Under each of a patrol robot's two frame rails, a pad takes the front axle beam: two a robot, 100 a year. The rail is a steel box section 40 mm wide with 4 mm corners, and its underside is the datum. The beam, an aluminium plate 15 mm thick and 80 wide along the rail, has its top face 20 mm below, and two M8 × 30 screws come up through it, 25 mm before and behind its middle. If a wheel hits an edge, the pad nearer to it takes about 3.1 kN along the rail and up to 540 N m that tries to roll the beam over. The frame is welded and powder coated, and works outdoors.

A solid piece fills the 20 mm between rail and beam, and a length of S235 flat bar, sawn to 80 mm, does it with no other shaping. It welds readily to the rail. At 40 mm it is as wide as the rail, and the rail's rounded corners leave a groove along each side for the weld.

The length comes from the rolling moment. Tipping about the pad's end, the far screw works on 65 mm and, with a little help from the near one, takes about 540 / 0.068 = 7.9 kN, well within an M8. A shorter pad would raise that.

The M8 holes go right through, and the screws reach 15 mm into them. They are tapped after welding, with a bottoming tap as the rail closes them, because heat would pull finished holes out of place, and the beam's holes set where they must be.

CAD program (build123d, mm):

```python
"""Beam pad. Its lower face, on the beam, is z = 0, and the rail's underside is at z = 20; x runs along the rail. BEAM_Z and RAIL_Z are the heights of the beam's and the rail's undersides above the floor."""

from collections import namedtuple
from build123d import *

UP = (0, 0, 1)
ON_BASE = (Align.CENTER, Align.CENTER, Align.MIN)
PITCH = {3: 0.5, 4: 0.7, 5: 0.8, 6: 1, 8: 1.25}
Drilling = namedtuple("Drilling", "at along d depth kind sink", defaults=("drill", 0))


def holes(points, z, along, d, depth, kind="drill", sink=0):
    return [Drilling((x, y, z), along, d, depth, kind, sink) for x, y in points]


BEAM_Z = 348
BEAM_T = 15
RAIL_Z = 383
BEAM_PAD, BEAM_BOLTS_X = (80, 40, RAIL_Z - BEAM_Z - BEAM_T), (-25, 25)
BEAM_PAD_HOLES = holes([(x, 0) for x in BEAM_BOLTS_X], 0, UP, 8, BEAM_PAD[2], "tap through")


def drill(table):
    """Cuts drilled, reamed, countersunk and tapped holes; a blind thread's core hole goes three pitches deeper."""
    for hole in table:
        with Locations(Plane(origin=hole.at, z_dir=hole.along)):
            Cylinder(hole.d / 2, hole.depth, align=ON_BASE, mode=Mode.SUBTRACT)
            if hole.kind == "tap":
                Cylinder((hole.d - PITCH[hole.d]) / 2, hole.depth + 3 * PITCH[hole.d], align=ON_BASE, mode=Mode.SUBTRACT)
            if hole.sink:
                Cone(hole.sink / 2, 0, hole.sink / 2, align=ON_BASE, mode=Mode.SUBTRACT)


with BuildPart() as pad:
    Box(*BEAM_PAD, align=ON_BASE)
    drill(BEAM_PAD_HOLES)

result = pad.part
```
